In an air pressure regulator, outlet air pushes up on a flexible wall against a spring. That wall is the part wanted. Its clamped underside is the datum.

- Effective diameter about 30 mm, to balance the spring.
- The middle moves from 3.5 mm down to 0.5 mm up, without sliding friction.
- Rim: clamped in a recess 44.4 mm across and 0.8 mm deep, under a flat metal face with a 35 mm opening. The recess has an outer groove from 39.4 to 44.4 mm diameter, 1.6 mm deep below the datum. The rim must seal there and not pull out.
- Middle: held on a 6 mm stud under a steel cup with a 26 mm body. The cup's 31 mm rim starts 5 mm above its underside.
- Air at up to 1.0 MPa from below, with traces of water and oil, 5 to 60 °C.
- 100,000 a year.

Oil in the air rules out natural rubber, so the diaphragm is nitrile, compression-moulded with an even 1 mm wall.

One upward convolution lies between the cup and the opening, from 13.2 to 17.2 mm radius. Its middle, at 15.2 mm, sets the effective diameter at 30.4 mm. The arc's mid-line is 4.7 mm long. With the centre 3.5 mm down it has to span √(3² + 3.5²) = 4.6 mm, so the rubber bends and does not stretch. With the middle level, 1.0 MPa puts about 1.0 × 1.5 / 1 = 1.5 MPa in the arc, and more as the arc flattens. Its flex life has to be tested.

The rim carries a bead 1.7 mm wide. Bead and rim together are 3 mm deep in 2.4 mm of room, a squeeze of 20%, and the groove's spare width takes the displaced rubber. The 5.7 mm eye grips the 6 mm stud.

The model, in CadQuery:

```python
"""Diaphragm. Origin on its underside. One convolution lets the middle move, and a bead anchors and seals the rim"""

import cadquery as cq

CHAMBER_D = 35
RIM_D = 44.4
RIM_GROOVE = 2.5
RIM_DEPTH = 2.4
DIAPHRAGM_T = 1
PLATE_D = 26
STUD_D = 6

t, eye, inner, outer = DIAPHRAGM_T, STUD_D / 2 - 0.15, PLATE_D / 2 + 0.2, CHAMBER_D / 2 - 0.3
bead, low = (RIM_D - RIM_GROOVE) / 2, DIAPHRAGM_T - RIM_DEPTH / 0.8

part = (
    cq.Workplane("XZ")
    .moveTo(inner + t, 0)
    .lineTo(eye, 0)
    .lineTo(eye, t)
    .lineTo(inner, t)
    .threePointArc(((inner + outer) / 2, t + 2), (outer, t))
    .lineTo(bead, t)
    .lineTo(bead, 0)
    .lineTo(outer - t, 0)
    .lineTo(outer - t, t)
    .threePointArc(((inner + outer) / 2, 2), (inner + t, t))
    .close()
    .revolve(360, (0, 0, 0), (0, 1, 0))
)

rim = (
    cq.Workplane("XY", origin=(0, 0, low))
    .circle(bead + 0.85)
    .circle(bead - 0.85)
    .extrude(t - low)
    .faces("<Z")
    .edges()
    .fillet(0.8)
)

result = part.union(rim)
```
